A nurse in gloves turns this knob to set how stiffly a tube head tilts. It drives a hexagon bolt that squeezes a friction joint through disc springs. Heights are from the knob's inner face, which bears on a steel washer 16 mm across.

- Bolt M8, head 13 mm across flats and 5.3 mm high. The head's underside must lie at 14 mm, and the bolt must turn with the knob.
- Clamping force 500 N; up to 3 Nm by hand.
- A flange 52 mm across lies 2.6 mm behind the inner face.
- A cover hides the bolt. Its spigot is 29.8 mm across and 6 mm long.
- Disinfectant every day.
- 100 a year.

I make the knob 52 mm across, in line with the flange behind it, and 28 mm high, enough for gloved fingers. Twenty-four grooves round the rim, 1 mm deep, give grip and still wipe clean.

The inside is stepped. An 8.3 mm bore runs up to 14 mm. There a hexagon pocket, 13.3 mm across flats, takes the bolt's head and turns it. The head may measure a full 13 mm, and a sintered and painted pocket easily comes out 0.2 mm tight, so in a pocket of 13 mm the head could jam short of its seat. At 13.3 mm even a tight pocket leaves it 0.1 mm of play, and the head's corners, over 14 mm across, still can't slip round in it. From 20 mm up, a 30 mm recess takes the cover's spigot. A hexagon pocket at the bottom of a round one would need broaching or a mould insert; sintered from PA12 powder it costs nothing extra, and 100 a year don't pay for a mould.

The bolt's head bears on a round face about 11.6 mm across, less the bore. So about 52 mm² of nylon carry the 500 N, which is nearly 10 MPa. That is about a fifth of the nylon's strength, and the disc springs take up what little it creeps. A hand's full 3 Nm can pull the bolt to about 1.9 kN, with the usual friction factor of 0.2. The springs then lie flat and the nylon bears 36 MPa, three quarters of its 48 MPa. It holds, but a knob left that tight will creep until the springs carry the load again. The pocket's flats take the hand's torque. The surface is smoothed and painted, because bare sintered nylon holds dirt.

The model, in FreeCAD:

```python
"""Tilt knob."""

import math
import FreeCAD as App
import Part
from FreeCAD import Vector

TILT_KNOB = (52, 28)
TILT_BOLT_SINK = 14


def polar(radius, angle):
    return radius * math.cos(math.radians(angle)), radius * math.sin(math.radians(angle))


def pin(d, start, end, x=0):
    """A cylinder along z, from start to end."""
    return Part.makeCylinder(d / 2, end - start, Vector(x, 0, start))


def hexagon(across, start, end):
    radius = across / 2 / math.cos(math.radians(30))
    corners = [Vector(*polar(radius, turn), start) for turn in range(0, 360, 60)]
    face = Part.Face(Part.makePolygon(corners + corners[:1]))
    return face.extrude(Vector(0, 0, end - start))


d, high = TILT_KNOB
knob = pin(d, 0, high)
knob = knob.makeFillet(2, [e for e in knob.Edges if isinstance(e.Curve, Part.Circle)])

notch = pin(4, 0, high, d / 2 + 1)
knob = knob.cut([notch.rotated(Vector(0, 0, 0), Vector(0, 0, 1), turn) for turn in range(0, 360, 15)])
knob = knob.cut(pin(8.3, 0, high))
knob = knob.cut(hexagon(13.3, TILT_BOLT_SINK, high))  # a head of 13 goes in, even if sintering and paint take 0.2
knob = knob.cut(pin(30, TILT_BOLT_SINK + 6, high))

result = knob
Part.show(result)
```
